Painted skirting boards and chair legs must not be marked when a 3.4 kg floor robot touches them at 0.3 m/s. This part is the soft band on its bumper. The bumper's face is a steep cone that leans inward by 0.9° as it rises; its radius is 174.8 mm at 26.5 mm above the floor, and its lower edge is at 21 mm at the nose. A groove 5 mm high and 1 mm deep runs round it, centred at 26.5 mm. The groove is 320 mm wide seen from the front, and its ends are cut straight fore and aft. The band must touch first wherever the front meets a wall, and must keep the robot able to turn between furniture 400 mm apart. 100,000 are needed a year.

TPU is soft enough not to mark paint and tough enough to be rubbed daily. The band stands 1.8 mm proud, at radius 176.6, so the robot still turns within 353 mm.

It is 10 mm high, from 21.5 to 31.5 mm over the floor, and so stays above the bumper's lower edge. It reaches back to 42 mm ahead of the robot's centre, where both ends are rounded.

A tongue on its back fills the groove. It sets the height while the adhesive cures and keeps a sill or a low ledge from pushing the band up or down. A scrape along a wall pulls lengthwise, the way the tongue runs, and is left to the glue: even the robot's whole weight, 33 N, on some 4,600 mm² of bonded face makes a shear under 0.01 N/mm².

The band covers less than a half circle, and the sides and ends of its tongue lie straight fore and aft. It therefore leaves a plain two-part mould that opens forward, already curved to the bumper, and has no wish to spring off as a bent flat strip would.

The model, in FreeCAD:

```python
"""Bumper strip."""

import FreeCAD as App
import Part
from FreeCAD import Vector

ROBOT_R = 175
RIM_R = 174
SKIRT_Z = 15
TOP_Z = 78
STRIP_Z, STRIP_H, STRIP_R, STRIP_END = 26.5, 10, 176.6, -42
TONGUE = (-160, 160, STRIP_Z - 2.5, STRIP_Z + 2.5)  # of the strip, in x and z


def skin_r(z):
    return ROBOT_R - (ROBOT_R - RIM_R) * (z - SKIRT_Z) / (TOP_Z - SKIRT_Z)


def drum(inset):
    """All that lies further in than inset under the robot's flank."""
    return Part.makeCone(skin_r(0) - inset, skin_r(90) - inset, 90)


low, high = STRIP_Z - STRIP_H / 2, STRIP_Z + STRIP_H / 2
strip = Part.makeCylinder(STRIP_R, high - low + 2, Vector(0, 0, low - 1))
strip = strip.cut(drum(0))

# side profile with round ends, drawn in (y, z)
a = Vector(-190, -190, low)
b = Vector(-190, STRIP_END - STRIP_H / 2, low)
c = Vector(-190, STRIP_END, STRIP_Z)
d = Vector(-190, STRIP_END - STRIP_H / 2, high)
e = Vector(-190, -190, high)
profile = Part.Wire([
    Part.LineSegment(a, b).toShape(),
    Part.Arc(b, c, d).toShape(),
    Part.LineSegment(d, e).toShape(),
    Part.LineSegment(e, a).toShape(),
])
strip = strip.common(Part.Face(profile).extrude(Vector(380, 0, 0)))

x0, x1, z0, z1 = TONGUE
tongue = Part.makeBox(x1 - x0, 190 - 60, z1 - z0, Vector(x0, -190, z0))
tongue = tongue.common(drum(-0.5)).cut(drum(1))

result = strip.fuse(tongue).removeSplitter()
Part.show(result)
```
